- Holds the front end of the socket that carries a drone's tail fin. The fin is also the rear foot.
- Datum: centreline and ground. The pod's skin here is about 113 mm wide, from 191 to 345 mm high, 1.2 mm thick, and narrows aft. The bulkhead is bonded inside it.
- The socket is a box tube 15 mm wide, standing against the aft face from 208 to 236 mm high. It is bonded on.
- Two M4 screws pass from the front into the fin, on the centreline at 215 and 229 mm.
- A second frame supports the socket's far end, 50 mm aft.
- Load: a 3 g landing puts 27 N on the foot, 251 mm behind this piece. That gives 27 × 201 / 50 = 109 N here, in the bulkhead's own plane.
- Volume: 40 a year. Dry, inside the pod.

The 109 N acts in the plane of the piece, so a flat plate glued round its edge suits it. It is routed from 3 mm phenolic laminate, which needs no tooling and bonds well.

The router leaves a square edge while the pod narrows aft. I therefore take the outline from the plate's aft face, 1.25 mm inside the skin's surface. It then slides in from the front, and glue fills the small wedge.

The load enters at the bottom, at the socket. That part stays nearly whole, with two 4.5 mm screw holes and two 20 mm lightening holes 25 mm each side. These leave 7.5 mm beside the socket for its bond.

Above, little is carried, so a window of 76 × 84 mm with 32 mm corners takes out the middle. About 17 mm of rim remains at the sides.

CAD program (CadQuery, mm):

```python
"""Tail bulkhead, drawn lying flat: x runs across from the centreline, y is the height above the ground, and z runs forward from the aft face."""

import math
import cadquery as cq

SIDES = (-1, 1)
THICK = 3
CLEAR = {3: 3.4, 4: 4.5, 5: 5.5}
WALL = 1.2
POD_NOSE, POD_TAIL, POD_TIP_Z, POD_FULLNESS = -530, 606, (294, 283), 2.4
POD_ROWS = [(-516, 38, 256, 333), (-478, 63, 221, 361), (-415, 75, 206, 378), (-300, 84, 193, 394), (-160, 88, 186, 400), (-90, 89, 185, 401), (0, 88, 184, 397),
            (150, 83, 183, 382), (300, 71, 182, 362), (420, 56, 191, 345), (520, 41, 216, 328), (582, 29, 238, 319), (600, 17, 259, 305)]  # station, half width, belly, spine
TAIL_BULKHEAD_Y = 415
FIN_SOCKET_AT = 208
FIN_BOLTS = (7, 21)


def pairs(*spots):
    return [(side * x, y) for x, y in spots for side in SIDES]


def blend(xs, ys, x):
    """A smooth curve through the points (xs, ys) that never overshoots them."""
    steps = [b - a for a, b in zip(xs, xs[1:])]
    rates = [(b - a) / h for a, b, h in zip(ys, ys[1:], steps)]
    slopes = [rates[0], *(3 * (g + h) / ((2 * h + g) / p + (h + 2 * g) / q) if p * q > 0 else 0 for p, q, g, h in zip(rates, rates[1:], steps, steps[1:])), rates[-1]]
    k = min(max(sum(a <= x for a in xs) - 1, 0), len(steps) - 1)
    t, h = (x - xs[k]) / steps[k], steps[k]
    return (1 + 2 * t) * (1 - t) ** 2 * ys[k] + t * (1 - t) ** 2 * h * slopes[k] + t * t * (3 - 2 * t) * ys[k + 1] + t * t * (t - 1) * h * slopes[k + 1]


def pod_turn(y):
    return math.acos(1 - 2 * (y - POD_NOSE) / (POD_TAIL - POD_NOSE))


def pod_station(turn):
    return POD_NOSE + (POD_TAIL - POD_NOSE) * (1 - math.cos(turn)) / 2


def pod_lines(inset):
    """Side line, belly line and spine of the pod, inset from the paint."""
    turns, lines = [0, *(pod_turn(row[0]) for row in POD_ROWS), math.pi], []
    for column, ends, outward in ((1, (0, 0), 1), (2, POD_TIP_Z, -1), (3, POD_TIP_Z, 1)):
        sizes = [ends[0], *(row[column] for row in POD_ROWS), ends[1]]
        point = lambda turn: cq.Vector(pod_station(turn), blend(turns, sizes, turn))
        line = []
        for turn in (math.pi * k / 160 for k in range(161)):
            way = (point(turn + 0.001) - point(turn - 0.001)).normalized()
            line.append(point(turn) + cq.Vector(way.y, -way.x) * (inset * outward))
        lines.append(([p.x for p in line], [p.y for p in line]))
    return lines


def pod_size(y, inset=0):
    return [blend(*line, y) for line in pod_lines(inset)]


def pod_point(size, angle):
    half, belly, spine = size
    c, s = math.cos(math.radians(angle)), math.sin(math.radians(angle))
    r = (abs(c) ** POD_FULLNESS + abs(s) ** POD_FULLNESS) ** (-1 / POD_FULLNESS)
    return half * r * c, (spine + belly) / 2 + (spine - belly) / 2 * r * s


def pod_outline(y, inset=0):
    size = pod_size(y, inset)
    points = [pod_point(size, 18 * k - 63) for k in range(20)]
    return cq.Workplane("XY").spline(points, periodic=True, parameters=list(range(21)), makeWire=True)


FIN_SCREWS = [(0, FIN_SOCKET_AT + z) for z in FIN_BOLTS]

window = cq.Workplane("XY").center(0, 288).rect(76, 84).extrude(THICK).edges("|Z").fillet(32)

result = (
    pod_outline(TAIL_BULKHEAD_Y + THICK, WALL + 0.05)
    .extrude(THICK)
    .cut(window)
    .cut(cq.Workplane("XY").pushPoints(FIN_SCREWS).circle(CLEAR[4] / 2).extrude(THICK))
    .cut(cq.Workplane("XY").pushPoints(pairs((25, 226))).circle(10).extrude(THICK))
)
```
